Cover the flat underside of a glider wing panel, the right inner one. The frame beneath is bare wood, and this covering goes on before the one on top.

Neighbours, with y aft from the leading edge: solid wood from the nose to y = 62 mm; then ribs 2 mm wide every 65.3 mm, with solid wood over the first 66 mm from the wing's centre; then a trailing-edge strip from y = 166 to 180, which thins to 1.2 mm. The nose has a 2.5 mm radius. Panel length is 457 mm, between joint faces that lean 2.5° at the wing's centre and 5° at the outer end. Tape closes those joints later.

The top covering has to find something to stick to along both long edges. Dew and grass cuttings reach the underside, so none of this covering's long edges should lie open there. Air pressure is at most 270 Pa. Weight should be a few grams. 150 a year.

Since no long edge may lie open underneath, this covering wraps round both long edges of the panel. In front it goes round the nose and ends on top, about 2 mm behind the leading edge. At the back it turns round the 1.2 mm trailing edge and lies 5 mm forward on its upper face. Those two strips are what the top covering is stuck to.

Adhesive-backed polyester shrink film suits the damp and needs no paint. At 0.04 mm thick, this piece of about 192 × 457 mm weighs some 5 g: 3.5 cm³ at 1.4 g/cm³.

It is laser-cut flat, ironed first to the solid nose and the trailing edge, then to each rib, and shrunk until taut. The two ends are cut to the joint faces and do not overlap the next panel, because the tape bridges them.

CAD program (CadQuery, mm):

```python
"""Right inner lower film."""

import math
import cadquery as cq

PANEL = 457  # each of the four panels, 18 inches
ROOT_CHORD = 180
DIHEDRAL = 2.5
BREAK = 10
SECTION = [(40, 168, 0.3), (2.5, 52, 0.3), (8, 36, 0.3)]  # radius, last slope and straight after it, from the underside to the brow
UNDER = 180
TAIL = -11
EDGE_T = 1.2  # thickness at the trailing edge
FILM_T, FILM_GLUE, FILM_LAP = 0.04, 0.01, 5  # adhesive-backed polyester covering film, ironed on the frame and shrunk taut


def tan(angle):
    return math.tan(math.radians(angle))


def heading(slope):
    return cq.Vector(math.cos(math.radians(slope)), math.sin(math.radians(slope)))


def section_arcs():
    """Centre, radius, first and last slope of each arc round the leading edge."""
    arcs, point, slope = [], cq.Vector(0, 0), UNDER
    for radius, end, straight in SECTION:
        centre = point - heading(slope + 90) * radius
        arcs.append((centre, radius, slope, end))
        point, slope = centre + heading(end + 90) * radius + heading(end) * straight, end
    shift = cq.Vector(arcs[1][1] - arcs[1][0].x, 0)
    return [(centre + shift, radius, first, last) for centre, radius, first, last in arcs]


def hem_arc():
    """Centre, radius, first and last slope of the covering's turn round the trailing edge."""
    radius = EDGE_T * heading(TAIL).x / (1 + heading(TAIL).x)
    return cq.Vector(ROOT_CHORD, radius), radius, TAIL + 360, UNDER


def contour(off):
    """Start, middle and end of each arc of the film, off outside the wood, from the trailing edge to the brow."""
    return [
        [centre + heading(s + 90) * (radius + off) for s in (first, (first + last) / 2, last)]
        for centre, radius, first, last in [hem_arc(), *section_arcs()]
    ]


# It goes on first, and is turned up round both edges.
inside, outside = contour(FILM_GLUE), contour(FILM_GLUE + FILM_T)
lap = heading(TAIL) * FILM_LAP
inner_lap, outer_lap = inside[0][0] - lap, outside[0][0] - lap

profile = cq.Workplane("YZ", origin=(-PANEL - 10, 0, 0)).moveTo(inner_lap.x, inner_lap.y)
for start, middle, end in inside:
    profile = profile.lineTo(start.x, start.y).threePointArc(middle, end)
for start, middle, end in reversed(outside):
    profile = profile.lineTo(end.x, end.y).threePointArc(middle, start)
film = profile.lineTo(outer_lap.x, outer_lap.y).close().extrude(PANEL + 20)

# The inner panel's joint faces
root, tip = -FILM_GLUE, -PANEL + FILM_GLUE
z = 10
panel = (
    cq.Workplane("XZ")
    .polyline([
        (tip - z * tan(BREAK / 2), -z),
        (root + z * tan(DIHEDRAL), -z),
        (root - z * tan(DIHEDRAL), z),
        (tip + z * tan(BREAK / 2), z),
    ])
    .close()
    .extrude(ROOT_CHORD + 20, both=True)
)

result = film.intersect(panel)
```
